- Seals the removable lid of an electronics bay against dust and splashes.
- The bay's end is a flat frame of plate edges. With heights from the floor: the bottom edge offers z 231.5 to 236, the top edge z 304 to 310, and the side edges run from 94 to 100 mm either side of the centreline.
- The bottom plate is separate: it slides in between the side plates and ends 2 mm short of each, with corners of radius 4 mm. Foam strips and sealant fill these gaps out to the frame's face.
- Another lid ends at z 231, directly below.
- The lid is 2 mm sheet, 206 mm wide, from z 231.5 to 312.
- Four M3 screws at 97 mm either side, z 245 and 297, pass through spacers 6 mm across and 2 mm long, on which the lid stops.
- Leads and plugs must pass the opening when the lid is off.
- Opened for service with hand tools; 200 needed a year.

The spacers fix the closed gap at 2 mm. Foam 3 mm thick is therefore squeezed by a third, however hard the screws are tightened, and that takes up small steps between the welded plates and the bottom plate, which is slid in.

The outline follows the lid, 206 × 80.5. The opening is 182 × 66, from z 237 to 303, so the foam covers the full width of every edge and overlaps it by about 1 mm at top and bottom and 3 mm at the sides. The gasket's sides are 12 mm wide, which leaves 3 mm of foam on each side of the 6 mm spacer holes.

Those holes take up the whole 6 mm side edge, so at the four screws the joint is spacer on metal. That is the seal's weak place.

The shape is flat, so it is laser-cut from sheet without a die.

CAD program (build123d, mm):

```python
"""Bay gasket, drawn flat: x from the centreline, y the height from the floor (the brief's z), and z the foam's free thickness."""

from build123d import *

BOX_X = 92
BOX_Z1 = 231
BOX_TOP_T = 10
TRAY_Z = BOX_Z1 + BOX_TOP_T / 2
GASKET_FREE = 3
SIDE_T = 6
SIDE_X = BOX_X + 2
SIDE_FACE = SIDE_X + SIDE_T
DECK_Z = 304
DECK_T = 6
DECK_TOP = DECK_Z + DECK_T
BAY_X, BAY_Z0, BAY_Z1, BAY_RIM = SIDE_FACE + 3, BOX_Z1 + 0.5, DECK_TOP + 2, 12  # the lids of the electrics' bay, between box and deck
BAY_SCREW_X, BAY_SCREW_Z, BAY_SPACER = SIDE_X + SIDE_T / 2, (245, 297), 6
BAY_SCREWS = [(s * BAY_SCREW_X, z) for s in (1, -1) for z in BAY_SCREW_Z]


def bay_outline(hole):
    with BuildSketch() as outline:
        with Locations((0, (BAY_Z0 + BAY_Z1) / 2)):
            RectangleRounded(2 * BAY_X, BAY_Z1 - BAY_Z0, 3)
        with Locations(*BAY_SCREWS):
            Circle(hole / 2, mode=Mode.SUBTRACT)
    return outline.sketch


with BuildPart() as gasket:
    extrude(bay_outline(BAY_SPACER), GASKET_FREE)
    with BuildSketch():
        with Locations((0, (TRAY_Z + DECK_Z) / 2)):
            RectangleRounded(2 * (BAY_X - BAY_RIM), DECK_Z - TRAY_Z - 2, 4)
    extrude(amount=GASKET_FREE, mode=Mode.SUBTRACT)

result = gasket.part
```
